A bought latch sits in a cut-out in a sheet-steel cabinet door, and its housing needs holding from behind, so that it can't rock when someone pulls the locked door and loads it with up to 105 N. Taking the middle of the cut-out on the door's inside as datum, the housing is 18 mm wide and projects 16 mm, the edges of its back are rounded to 1.5 mm, and two M4 studs stand 6 mm along it and 18.5 mm to either side. Also along it, centred at 14 mm, a turning neck of 14 mm diameter leaves the housing's back, with a 17.5 mm flange from 17.8 mm height and a cam that sweeps across from 20 mm; 1,200 are needed a year, for dry rooms.

The housing needs a saddle that touches its back, keeps its sides in place and stays under the moving cam. A strip of 1.5 mm DC01, laser cut, folded into a hat on the brake and zinc plated, does all three.

Its legs are 18.5 mm apart inside, 0.25 mm clear of the housing on each side. The crown's underside is at 16 mm, on the housing's back, and its top at 17.5, which leaves 2.5 mm to the cam.

The crown is 10 mm wide and centred on the cut-out, 2 mm from the turning neck. Centred on the studs instead, it would run into the neck. So only the feet reach sideways to the studs, with 4.5 mm holes, and they widen beyond the bends, where the metal is flat.

If the crown carried the whole 105 N, spread over its 20 mm span, the stress would be 105 x 20 / 8 over 3.75 mm³, or 70 MPa. That is half of what DC01 bears at least.

The part in CadQuery (millimetres):

```python
"""Latch strap. Saddle over the back of the latch. Origin: between the feet."""

import cadquery as cq

SHEET, BEND_R = 1.5, 1.5  # thickness; inside radius of the bends
LATCH_W = 18
LATCH_D = 17.5
LATCH_PLAY = 0.5
LATCH_STRAP_W, LATCH_STUD_X, LATCH_STUD_PITCH = 10, 6, 37
CLEARANCE = {3: 3.4, 4: 4.5, 5: 5.5, 6: 6.6, 8: 9}
SIDES = (-1, 1)


def both_sides(half):
    """The corners of a symmetric section, from those of its right half."""
    return [(-u, v) for u, v in half[::-1]] + half


LATCH_STUDS = [(LATCH_STUD_X, s * LATCH_STUD_PITCH / 2) for s in SIDES]

inner = (LATCH_W + LATCH_PLAY) / 2
outer = inner + SHEET
end = (LATCH_STUD_PITCH + LATCH_STRAP_W) / 2

upper = both_sides([(outer, LATCH_D), (outer, SHEET), (end, SHEET)])
lower = both_sides([(inner, LATCH_D - SHEET), (inner, 0), (end, 0)])

strap = (
    cq.Workplane("YZ")
    .polyline(upper + lower[::-1])
    .close()
    .extrude(LATCH_STRAP_W / 2, both=True)
)

# inside of the bends, then outside
strap = (
    strap.edges("|X")
    .filter(lambda e: abs(e.Center().y) < outer + 0.1 and 0.1 < e.Center().z < LATCH_D - 0.1)
    .fillet(BEND_R)
)
strap = (
    strap.edges("|X")
    .filter(lambda e: abs(e.Center().y) < outer + 0.1 and not 0.1 < e.Center().z < LATCH_D - 0.1)
    .fillet(BEND_R + SHEET)
)
strap = strap.edges("|Z and (<Y or >Y)").fillet(3)

# the feet reach sideways to the studs
feet = (
    cq.Workplane("XY")
    .pushPoints([(x / 2, y) for x, y in LATCH_STUDS])
    .rect(LATCH_STRAP_W + LATCH_STUD_X, LATCH_STRAP_W)
    .extrude(SHEET)
    .edges("|Z")
    .fillet(3)
)
holes = cq.Workplane("XY").pushPoints(LATCH_STUDS).circle(CLEARANCE[4] / 2).extrude(SHEET)

result = strap.union(feet).cut(holes)
```
